Please design the piston disc for a 40 mm anodised bore at 7 bar, 500 a year. It is clamped between two faces 10 mm apart.
- Above: a steel rod's shoulder, 18.8 mm across, with a 13.96 mm stub reaching 7.5 mm down. The corner between them has a 0.5 mm fillet. The stub's O-ring seals against this part.
- Below: a hub 27.7 mm across, with a 13.96 mm pilot reaching 2 mm up.
- An M8 screw pulls the two together with about 7.5 kN.
- Rim: one double-acting nitrile packing, 40x32x3.

The rod is guided elsewhere. At the end of each opening stroke the disc's top face stops against a ring 33 mm across, with up to 880 N.

Clamping is the hardest load here, harder than air pressure. The shoulder bears on a ring from 15 to 18.8 mm across, about 102 mm², so 7.5 kN gives 74 MPa. 6061-T6 carries that and keeps the moving mass low.

The disc is turned from bar. Rim, packing groove, bore and top face are cut in one chucking, so the seal runs true to the stub and the stop face is square.

The bore is 14 mm all through and takes both the stub and the pilot. Together they fill 9.5 of its 10 mm, so they never meet and the clamping force stays on the faces. A 0.5 mm chamfer at the bore clears the shoulder's fillet and leads the O-ring in.

The rim is 39.8 mm, which leaves 0.1 mm all round, because the rod does the guiding. The packing sits midway in a groove 32 mm at its root and 3.5 mm wide.

The part in CadQuery (millimetres):

```python
"""Piston."""

import cadquery as cq

EDGE = 0.5  # chamfer of turned edges, and lead-in of pilots
BORE = 40  # H9 and Ra 0.2 before anodising
STUB_D = 14
PISTON_D, PISTON_H = BORE - 0.2, 10
PACKING_ID = 32
PACKING_GROOVE_W = 3.5

packing_groove = (
    cq.Workplane("XY", origin=(0, 0, (PISTON_H - PACKING_GROOVE_W) / 2))
    .circle(BORE / 2)
    .circle(PACKING_ID / 2)
    .extrude(PACKING_GROOVE_W)
)

piston = (
    cq.Workplane("XY")
    .circle(PISTON_D / 2)
    .circle(STUB_D / 2)
    .extrude(PISTON_H)
    .edges("%CIRCLE")
    .chamfer(EDGE)
    .cut(packing_groove)
)

result = piston
```
